The nose of a hand rivet nut tool carries the setting thrust from a screwed-in nosepiece to the tool's sheet-steel frame. Heights are from the nose's lower end face.

- The frame's floor is 2 mm thick, its underside at 24 mm, with a 12.5 mm hole. Inside, the floor is 13 mm flat, then curves up at 2 mm radius into walls 17 mm apart.
- The nosepiece has an M12 × 1 stub 7.5 mm long and a 14 mm shoulder that seats on the end face. Thrust is 9 kN upward.
- An 8.4 mm round socket slides inside by 5.9 mm and wanders 0.4 mm sideways. Above 20.6 mm it widens to 9.7 mm.
- A lever lands on the nose's top at 27.2 mm each time the tool opens.
- It must never come loose from the frame.
- Quantity: 50,000 a year. Damp surroundings.

Thrust pushes the nose up against the frame, so a shoulder can take all of it and the fixing only has to hold the sleeve in place. I make a 16 mm sleeve with a 12.5 mm spigot through the floor, and roll the spigot's rim out to 14.5 mm inside. The rim beds into the curved corners of the channel, which also resists turning. That needs ductile metal and a thin wall: 16MnCr5 left soft, with 1 mm of wall at the spigot. It is turned and zinc plated.

The bore is 9.2 mm as a guide, giving the socket its 0.4 mm a side. From 20 mm up it opens to 10.5 mm, which clears the socket's wider part and keeps the guide away from the rolled metal. The M12 × 1 thread is 10.5 mm deep, three pitches more than the stub, so the nosepiece always seats on the end face. The outer end is chamfered to 13.6 mm.

CAD program (CadQuery, mm):

```python
"""Sleeve. Its rim is rolled outward over a pilot, into the corners of the frame's channel."""

import cadquery as cq

SHEET = 2
BEND = 1  # inside radius, in thicknesses: tight bends bring the sleeve's thrust close to the frame's walls
BODY_W = 21
NOSE_L, SLEEVE_D, NOSE_CHAMFER = 24, 16, (1.2, 2.5)
SPIGOT_D, STAKE_D, STAKE_H = 12.5, 14.5, 1.2
GUIDE_D, SPIGOT_BORE, SPIGOT_BORE_Z = 9.2, 10.5, 20  # the guide leaves room for the socket to wander sideways, and ends well below the rolled rim
NOSE_THREAD, NOSE_THREAD_L, NOSE_DRILL, NOSE_DRILL_L = 12, 10.5, 11, 12.5  # M12 x 1 holds a nosepiece, the end face takes its thrust
RIM_Z = NOSE_L + SHEET + STAKE_H

# the inside of the frame's channel, around the rim
channel = (
    cq.Workplane("XY", origin=(0, 0, NOSE_L + SHEET))
    .box(2 * STAKE_D, BODY_W - 2 * SHEET, 2 * SHEET, centered=(True, True, False))
    .edges("|X and <Z")
    .fillet(BEND * SHEET)
)
rim = (
    cq.Workplane("XY", origin=(0, 0, NOSE_L + SHEET))
    .circle(STAKE_D / 2)
    .extrude(STAKE_H)
    .intersect(channel)
)
spigot = cq.Workplane("XY").circle(SPIGOT_D / 2).extrude(RIM_Z)

sleeve = (
    cq.Workplane("XZ")
    .polyline([
        (0, 0),
        (SLEEVE_D / 2 - NOSE_CHAMFER[0], 0),
        (SLEEVE_D / 2, NOSE_CHAMFER[1]),
        (SLEEVE_D / 2, NOSE_L),
        (0, NOSE_L),
    ])
    .close()
    .revolve(360, (0, 0), (0, 1))
    .union(spigot)
    .union(rim)
)
sleeve = (
    sleeve.faces(">Z").workplane(origin=(0, 0, RIM_Z))
    .cboreHole(GUIDE_D, SPIGOT_BORE, RIM_Z - SPIGOT_BORE_Z)
    .faces("<Z").workplane(origin=(0, 0, 0))
    .hole(NOSE_DRILL, NOSE_DRILL_L)
    .faces("<Z").workplane(origin=(0, 0, 0))
    .hole(NOSE_THREAD, NOSE_THREAD_L)
)

result = sleeve
```
